The underside of an upright vacuum pump has an opening for changing the oil supply. This part closes it. Heights in mm are from the face that the pump stands on.
- Recess in the pump: 60 diameter, flat seat at 4.
- Above the seat: bore 38, with a conical mouth 1.2 deep.
- Four M3 threads in the seat, on a 48 circle, at 45 degrees and every 90.
- Oil cup: stands on this part at height 9.5.
- Fore-vacuum inside, 1 bar outside; no leak.
- Nothing may stand out below the pump.
- Opened on site with ordinary tools, even when the seal sticks.
- 3,000 a year.

Air presses the cover in with only about 113 N (38 mm bore at 1 bar), so a plain turned disc of aluminium 6061 is ample. The seal matters more.

A plug of 37.9 mm enters the bore and carries an O-ring of 2 mm cord in a groove 35 mm at the root. The bore squeezes it to 1.5 mm, 25%, whatever the screws do, and the conical mouth leads it in. The plug ends at 9.5 mm, where the cup stands.

The flange is 58 mm across and 3.5 mm thick, and lies 0.5 mm inside the standing face, with countersunk screws. A stuck seal would leave nothing to grip, so there is a blind M5 thread in the middle: any M5 screw serves as a handle. It leaves 2.2 mm of metal above the drill's end, so it can't leak. The cover is anodised.

CAD program (build123d, mm):

```python
"""Bottom cover. The solid's outer face is at z = 0, which is 0.5 above the face that the pump stands on."""

from collections import namedtuple
from build123d import *

Groove = namedtuple("Groove", "root z width")
Thread = namedtuple("Thread", "d pitch angle", defaults=[60])
Tapping = namedtuple("Tapping", "thread depth drilled")
M5 = Thread(5, 0.8)
M3_CLEAR = 3.4
M3_SINK = 6.72
EDGE = 0.3


def section(*corners, foot=0):
    """Half section of a round piece from corners (diameter, height[, chamfer]): out, up the outside, down the inside."""
    spots = [Vector(d / 2, z - foot) for d, z, *_ in corners]
    points = []
    for k, (spot, corner) in enumerate(zip(spots, corners)):
        neighbours = spots[k - 1], spots[(k + 1) % len(spots)]
        points += [spot + (n - spot).normalized() * corner[2] for n in neighbours] if any(corner[2:]) else [spot]
    return [(round(p.X, 4), round(p.Y, 4)) for p in points]


SUMP_D = 38
CUP_Z = 9.5
COVER_Z = 0.5
COVER_D = 58
COVER_SEAT = 4
COVER_CIRCLE = 48
COVER_SCREWS = 4
COVER_GROOVE, PULLER_TAPPING = Groove(35, 5, 2.7), Tapping(M5, 5.5, 6.8)  # a screw in the blind thread pulls the cover out
BODY_D = 91
COVER = section(
    (0, COVER_Z), (COVER_D, COVER_Z), (COVER_D, COVER_SEAT, EDGE), (SUMP_D - 0.1, COVER_SEAT), (SUMP_D - 0.1, CUP_Z, EDGE), (0, CUP_Z), foot=COVER_Z)
COVER_SPOTS = PolarLocations(COVER_CIRCLE / 2, COVER_SCREWS, 45).locations
DOWN = (Align.CENTER, Align.CENTER, Align.MAX)
FLIP = Rot(180, 0, 0)


def turned(half_section, *grooves):
    """A half section revolved about z, less its outside grooves."""
    with BuildPart() as part:
        with BuildSketch(Plane.XZ):
            Polygon(*half_section, align=None)
            for groove in grooves:
                with Locations((groove.root / 2, groove.z)):
                    Rectangle(BODY_D, groove.width, align=Align.MIN, mode=Mode.SUBTRACT)
        revolve(axis=Axis.Z)
    return part.part


def tapped(tapping):
    """The room of a blind tapped hole under z = 0."""
    with BuildPart() as hole:
        Cylinder(tapping.thread.d / 2, tapping.depth, align=DOWN)
        Cylinder(round(tapping.thread.d - tapping.thread.pitch, 1) / 2, tapping.drilled, align=DOWN)
    return hole.part


with BuildPart() as cover:
    add(turned(COVER, COVER_GROOVE))
    with Locations(COVER_SPOTS), Locations(FLIP):
        CounterSinkHole(M3_CLEAR / 2, M3_SINK / 2, counter_sink_angle=90)
    add(FLIP * tapped(PULLER_TAPPING), mode=Mode.SUBTRACT)

result = cover.part
```
